Between two lengths of a drone's boom sits a lift motor, its controller below it. Design the housing that joins all four; 20 a year.

Datum is where the motor's upright axis crosses the boom's axis, y along the boom. The 40 mm carbon tubes end at y ±42. The motor stands on a plate 73 mm in diameter and 4 thick, its top at z 5. The controller, 42 x 24 x 18, stands on a heat sink of the same diameter, from z -22 down to -37, whose air channels run along y. M3 screws at x ±20, y ±22 tie plate and sink together. The controller's supply lead comes out of the front tube; the rear tube is empty.

Propeller blades sweep overhead, so nothing outside the motor may rise above z 28.

The motor lifts with 73 N and twists with 1.95 N m. The tail adds up to 60 N, up or down, 530 mm behind the axis. It flies in rain, which can leave through four 6 mm holes in the heat sink, 31 mm from the motor's axis.

The pod is a cup with a sleeve fore and aft, printed in PA12 with the sleeves upright so that their 40.2 mm bores come out round.

The tail's 60 N x 0.53 m = 32 N m must pass round the motor. Two cup walls, 52 mm high and at least 2.5 thick, give about 2,250 mm³, so 14 MPa. Each sleeve grips 62 mm of tube with adhesive and a cross bolt. The sleeves rise only to z 23, under the blades.

Plate and heat sink sit in 74 mm seats at top and bottom. Clamped nylon creeps and would loosen the screws, so the four pillars are bored 5.2 mm for metal spacers, which take the clamping.

The sleeves would block the heat sink's channels, so a 44 mm wide duct runs under each one, and air passes from end to end. Above it, a 35 mm passage opens each tube into the cup; the front one takes the supply lead. Rain that gets past the motor drains through the heat sink's holes: they reach 34 mm from the axis, and the cup is open to 35 mm above them.

The model, in build123d:

```python
"""Rear pod."""

import math
from bisect import bisect
from build123d import *

FAR = 2000
BOND = 0.2  # on the diameter or width of a bonded seat
LEAD_IN = 0.5
BOOM = (40, 38)
POD_D, POD_BORE, POD_BOTTOM, POD_TOP, POD_REACH, POD_STOP = 79, 74, -38, 14, 104, 42
POD_SLEEVE = [(12, 36, -37, 13, 4), (30, 32, -36, 18, 3.4), (45, 27, -31, 22, 2.7), (62, 24, -26, 23, 2.2), (80, 23, -23, 23, 2), (POD_REACH, 23, -23, 23, 2)]
POD_BOLT_Y = 66
POD_BOLT_SEAT = 21.4
MOTOR_Z, POD_PASSAGE, POD_SPACER = 5, 35, (5, 3.2)
POD_INTAKE, POD_DUCT = (54, 12), (44, -24.5)  # width and height; width and roof
PLATE_T = 4
POD_SCREWS = [(x, y) for x in (-20, 20) for y in (-22, 22)]
SINK_Z = -22
M3_CLEAR = 3.4


def between(rows, at, scale=lambda v: v):
    """The row at that first value, on a smooth curve through the rows that never overshoots them."""
    keys = [scale(r[0]) for r in rows]
    k = min(max(bisect(keys, scale(at)) - 1, 0), len(rows) - 2)
    step = keys[k + 1] - keys[k]
    t, out = (scale(at) - keys[k]) / step, []
    for column in list(zip(*rows))[1:]:
        rates = [(b - a) / (q - p) for a, b, p, q in zip(column, column[1:], keys, keys[1:])]
        slopes = [rates[0], *(2 * p * q / (p + q) if p * q > 0 else 0 for p, q in zip(rates, rates[1:])), rates[-1]]
        out.append((1 + 2 * t) * (1 - t) ** 2 * column[k] + t * t * (3 - 2 * t) * column[k + 1] + step * t * (1 - t) * ((1 - t) * slopes[k] - t * slopes[k + 1]))
    return out


def steps(a, b, count):
    return [a + (b - a) * k / count for k in range(count + 1)]


def rod(d, start, end):
    way = Vector(end) - Vector(start)
    return Solid.make_cylinder(d / 2, way.length, Plane(start, z_dir=way))


def mouth(d, at, inward):
    """The lead-in chamfer of a bore."""
    way = Vector(inward).normalized()
    return Solid.make_cone(d / 2 + LEAD_IN + 0.1, d / 2 - 0.1, LEAD_IN + 0.2, Plane(Vector(at) - way * 0.1, z_dir=way))


def join(*shapes):
    add(list(shapes))


def cut(*shapes):
    add(list(shapes), mode=Mode.SUBTRACT)


def oval_point(half, low, high, mid, full, angle):
    """x and z on a full oval, at an angle above its widest line."""
    c, s = math.cos(math.radians(angle)), math.sin(math.radians(angle))
    r = (abs(c) ** full + abs(s) ** full) ** (-1 / full)
    return half * r * c, mid + r * s * (high - mid if s > 0 else mid - low)


def ring(points):
    return Wire([Edge.make_spline(points, periodic=True, parameters=list(range(len(points) + 1)))])


ways = (-1, 1)

with BuildPart() as p:
    with BuildSketch(Plane.XY.offset(POD_BOTTOM)):
        Circle(POD_D / 2)
    extrude(amount=POD_TOP - POD_BOTTOM)
    fillet(p.edges().filter_by(GeomType.CIRCLE), 1.2)
    for way in ways:
        rows = [(y, *between(POD_SLEEVE, y)) for y in steps(POD_SLEEVE[0][0], POD_REACH, 9)]
        outlines = [[oval_point(half, low, high, 0, full, a) for a in range(-90, 270, 15)] for _, half, low, high, full in rows]
        join(Solid.make_loft([ring([Vector(x, way * row[0], z) for x, z in points]) for row, points in zip(rows, outlines)]))
    # Seats for the motor plate above and the heat sink below, and the controller's room between them
    cut(rod(POD_BORE, (0, 0, MOTOR_Z - PLATE_T), (0, 0, 40)), rod(POD_BORE, (0, 0, SINK_Z), (0, 0, -50)))
    cut(rod(POD_BORE - 4, (0, 0, -50), (0, 0, MOTOR_Z)).cut(*[rod(12, (1.05 * x, 1.05 * y, -60), (1.05 * x, 1.05 * y, 20)) for x, y in POD_SCREWS]))
    cut(*[rod(POD_SPACER[0] + BOND, (x, y, -50), (x, y, MOTOR_Z)) for x, y in POD_SCREWS])  # the screws clamp metal spacers, not the nylon
    for way in ways:
        y = way * POD_BOLT_Y
        cut(rod(BOOM[0] + BOND, (0, way * POD_STOP, 0), (0, way * FAR, 0)), rod(POD_PASSAGE, (0, way * 30, 0), (0, way * POD_REACH, 0)))
        cut(mouth(BOOM[0] + BOND, (0, way * POD_REACH, 0), (0, -way, 0)), rod(M3_CLEAR, (0, y, 0), (0, y, 30)), rod(4, (0, y, 0), (0, y, -40)))
        cut(rod(6.2, (0, y, POD_BOLT_SEAT), (0, y, 30)))
        with BuildSketch(Plane.XZ):  # a duct under the sleeve, so that the fins' channels are open at both ends
            with Locations((0, POD_DUCT[1] - 15)):
                RectangleRounded(POD_DUCT[0], 30, 4)
        extrude(amount=-way * POD_REACH, mode=Mode.SUBTRACT)
    if len(ways) == 1:  # only a pod with a single sleeve gets this air intake; here both ends have ducts
        with BuildSketch(Plane.XZ.offset(-10)):
            with Locations((0, SINK_Z - 7)):
                RectangleRounded(*POD_INTAKE, 4)
        extrude(amount=-POD_D, mode=Mode.SUBTRACT)

result = p.part
```
